This part carries a mower's front axle, which rocks 8 degrees each way on a fore-and-aft pin. With the nose lifted, part and axle must fall 6 mm together and open a switch.

Datum: the pin's middle; x right, y forward, z up, in mm.

- Four chassis legs at x = ±66, y = -43 and 34, end at z = -42. They are 8.4 thick there, with a 12 shoulder 15.5 higher, widening 1 degree above. Each end gets a 12 x 1 washer.
- The pin's strap has inner faces at y = ±22 and M4 bolts at x = ±9, z = -28.
- Springs, 30 outside, stand at x = ±46, z = -49: 212 N each, up to 385 N rocked.
- Switch plunger tip: (40, -39, -12.4). It opens after 0.8 down; limit 3.3. The switch hangs from the chassis floor, whose underside is at z = -5, on two bosses 6.3 thick at x = 30 and 50, y = -39.
- The wheels' torque reaches 12 N m about x.
- Keep behind y = 45, above z = -55, and clear of the beam, 38 thick in the middle and 53 at x = ±120.

30,000 a year, in wet grass.

Springs push this part down at x = ±46 while the strap pulls its middle up with 2 x 212 = 424 N, all its life. That asks for a stiff plastic that resists creep: PA6-GF30, injection moulded with ribs.

A 3 mm plate carries two spring wells, each with a 12 mm drain. Ribs at y = ±18 run from the wells to a 44 mm wide saddle between the strap's faces. The saddle is cored, with a web on each side of both bolts.

Four sleeves slide on the legs with 0.4 mm of play all round. Their necks stop at the shoulders above and, 6 mm lower, on the washers. The front sleeves are 70 mm long because they take the wheels' torque: 12 N m over 61 mm of guide is about 100 N on each front leg. A cross rib braces each.

The finger hangs 3.4 mm above the plunger. It opens the switch after 4.2 mm and presses it 2.6 mm at the end, short of its 3.3 mm limit.

The model, in CadQuery:

```python
"""Axle cradle. It carries the pivot and both springs, and slides on four legs of the tub, so that the axle drops by its weight when the nose is lifted. Here z = 0 is the ground, and the pin's middle is at (0, 130, 105)."""

import math
import cadquery as cq

WALL, THIN, GAP = 3.0, 2.5, 0.4
DRAFT, CORE_DRAFT = math.tan(math.radians(1)), math.tan(math.radians(0.6))
SIDES = (1, -1)
AXLE_Y = 130
WHEEL_R = 105
DROP = 6
STOP_SWITCH = (13.3, 5.3, 7)
PLUNGER = (2.2, 3.6)
AXLE_SPRING_X = 46
AXLE_SPRING_D = 30
SPRING_WELL_Z = 56
SADDLE_Z = WHEEL_R - 22.5
STRAP_R = 22
STRAP_BOLT = (9, -28)
CRADLE, CRADLE_Z, CRADLE_SEATS = (92, 30), 63, [(66, 87), (66, 164)]
CRADLE_RIB_Y, WELL_DRAIN = 18, 12
LEG_R, LEG_TIP = (4.2, 4.4, 6), 15.5  # a leg under the tub: radii at its end, under its shoulder and over it; the shoulder's height
SLEEVE_Z, SLEEVE_PLAY, SLEEVE_WALL = (90, 130), 0.4, 1.8  # the cradle's sleeves on those legs: rear and front top, play all round, wall at the top
CRADLE_WASHER = (4.3, 12, 1)
FRONT_LIFT_AT = (40, 91, 82)
LIFT_FINGER_W = 10
LIFT_GAP = 3.4
LIFT_FINGER_Z = FRONT_LIFT_AT[2] + STOP_SWITCH[2] + PLUNGER[1] + LIFT_GAP


def tan(degrees):
    return math.tan(math.radians(degrees))


def whole(half):
    """The symmetric outline of which this is the right half."""
    return half + [(-u, v) for u, v in reversed(half)]


def slab(at, width, length, radius, height, taper=0):
    """A block with rounded upright corners, its first face centred at a point."""
    plan = cq.Sketch().rect(width, length).vertices().fillet(radius)
    return cq.Workplane("XY", origin=at).placeSketch(plan).extrude(height, taper=taper)


def view(plane, points):
    """An outline seen in a plane, as a body that reaches far to both sides of it."""
    return cq.Workplane(plane).polyline(points).close().extrude(200, both=True)


def web(plane, middle, width):
    """An endless upright wall on the cradle's floor, drafted on both faces."""
    half = width / 2
    return view(plane, [(middle - half, CRADLE_Z), (middle + half, CRADLE_Z), (middle + half - 0.4, 90), (middle - half + 0.4, 90)])


def turned(profile, at=(0, 0, 0)):
    """A body of revolution from points (radius, height), standing at a point."""
    return cq.Workplane("XZ").polyline(profile).close().revolve(360, (0, 0, 0), (0, 1, 0)).translate(at)


def rod(diameter, start, end, at=(0, 0, 0), taper=0.0):
    """A cylinder, or a cone whose radius changes by taper for each millimetre from start toward end."""
    return turned([(0, start), (diameter / 2, start), (diameter / 2 + taper * abs(end - start), end), (0, end)], at)


def both(points):
    return [(side * x, *rest) for side in SIDES for x, *rest in points]


def spring_wells(grow=0):
    return [rod(AXLE_SPRING_D + 2 * (GAP + grow), SPRING_WELL_Z - grow, CRADLE_Z, at, taper=tan(4)) for at in both([(AXLE_SPRING_X, AXLE_Y, 0)])]


def sleeve_places():
    """Each sleeve's seat, its length above that, and the radius of its bore at the top."""
    return [((x, y, CRADLE_Z), top - CRADLE_Z, LEG_R[2] + SLEEVE_PLAY + (top - CRADLE_Z - LEG_TIP) * DRAFT) for (x, y), top in zip(both(CRADLE_SEATS), 2 * SLEEVE_Z)]


def sleeves():
    return [rod(2 * (r + SLEEVE_WALL), length, -WALL, seat, taper=CORE_DRAFT) for seat, length, r in sleeve_places()]


def sleeve_bores():
    """The neck of each slides between its leg's shoulder and the washer on the leg's end."""
    end, neck, shoulder = (r + SLEEVE_PLAY for r in LEG_R)
    return [turned([(0, 0), (end, 0), (neck, LEG_TIP - 0.3), (neck + 0.3, LEG_TIP), (shoulder, LEG_TIP), (r, length - 0.5), (r + 0.5, length), (0, length)], seat) for seat, length, r in sleeve_places()]


def washer_rooms():
    return [rod(CRADLE_WASHER[1] + 2 * (SLEEVE_PLAY + 0.2), DROP, -WALL - 1, seat, taper=DRAFT) for seat, _, _ in sleeve_places()]


def finger_post():
    """The post on the cradle's rear wall whose top is left as the finger over the front lift switch."""
    (x, y, _), foot, top = FRONT_LIFT_AT, CRADLE_Z - WALL, LIFT_FINGER_Z + THIN
    half, spread = LIFT_FINGER_W / 2, (top - foot) * tan(3)
    wall_y = AXLE_Y - CRADLE[1]
    side = view("YZ", [
        (wall_y - 0.2, foot),
        (wall_y + 3.4 + (top - foot) * CORE_DRAFT, foot),
        (wall_y + 3.4, top),
        (y - 4, top),
        (y - 4 - THIN * tan(3), LIFT_FINGER_Z),
        (wall_y - 0.6, LIFT_FINGER_Z),
    ])
    side = side.edges(cq.selectors.NearestToPointSelector((0, wall_y - 0.6, LIFT_FINGER_Z))).fillet(1.5)
    return side.intersect(view("XZ", [(x - half - spread, foot), (x + half + spread, foot), (x + half, top), (x - half, top)]))


x, y = CRADLE
cradle = slab((0, AXLE_Y, CRADLE_Z - WALL), 2 * x, 2 * y, 6, WALL)
(seat_x, rear), (_, front) = CRADLE_SEATS
for side in SIDES:
    cradle = cradle.union(slab((side * seat_x, (rear + front) / 2, CRADLE_Z - WALL), 22, front - rear + 14, 7, WALL))
saddle_taper = math.degrees(math.atan(0.18 / (SADDLE_Z - CRADLE_Z)))
cradle = cradle.union(slab((0, AXLE_Y, CRADLE_Z), 28.88, 2 * STRAP_R + 0.08, 2.04, SADDLE_Z - CRADLE_Z, saddle_taper))

# cored so that a web stands on each side of both bolts
pockets = [(0, 4), *both([(STRAP_BOLT[0], 2.6)])]
depth = SADDLE_Z + 1 - CRADLE_Z
for px, half in pockets:
    cradle = cradle.cut(slab((px, AXLE_Y, SADDLE_Z + 1), 2 * half, 2 * (STRAP_R - WALL), 1, -depth, math.degrees(math.atan(0.2 / depth))))

# side walls, low in the middle where the strap is bolted
side_view = view("XZ", whole([(x - 6, CRADLE_Z), (x - 7, 78), (26, 78), (17, CRADLE_Z + 8)])).edges("|Y").edges("not <Z").fillet(3)
for py in (AXLE_Y - y + 2, AXLE_Y + y - 2):
    cradle = cradle.union(web("YZ", py, 3).intersect(side_view))

# two ribs carry the springs' push from their wells to the saddle
rib_view = view("XZ", whole([(x - 8, CRADLE_Z), (x - 9, CRADLE_Z + 4), (14, SADDLE_Z - 2)])).cut(cq.Workplane("XY").box(26.8, 500, 200))
for py in (AXLE_Y - CRADLE_RIB_Y, AXLE_Y + CRADLE_RIB_Y):
    cradle = cradle.union(web("YZ", py, 2.6).intersect(rib_view))

# the long front sleeves take the wheels' torque, and a cross rib braces each
cross_view = view("YZ", [(rear, CRADLE_Z), (front, CRADLE_Z), (front, CRADLE_Z + 25), (AXLE_Y + 8, CRADLE_Z + 7), (rear, CRADLE_Z + 7)])
crosses = [web("XZ", side * seat_x, 2.6).intersect(cross_view) for side in SIDES]
for body in [*sleeves(), *crosses, *spring_wells(THIN), finger_post()]:
    cradle = cradle.union(body)

saddle_bores = (
    cq.Workplane("XZ", origin=(0, AXLE_Y, WHEEL_R))
    .pushPoints(both([STRAP_BOLT]))
    .circle(4.5 / 2)
    .extrude(STRAP_R + 1, both=True)
)
for tool in [saddle_bores, *spring_wells(), *sleeve_bores(), *washer_rooms()]:
    cradle = cradle.cut(tool)

drains = (
    cq.Workplane("XY", origin=(0, AXLE_Y, SPRING_WELL_Z))
    .pushPoints(both([(AXLE_SPRING_X, 0)]))
    .circle(WELL_DRAIN / 2)
    .extrude(-THIN)
)
result = cradle.cut(drains)
```
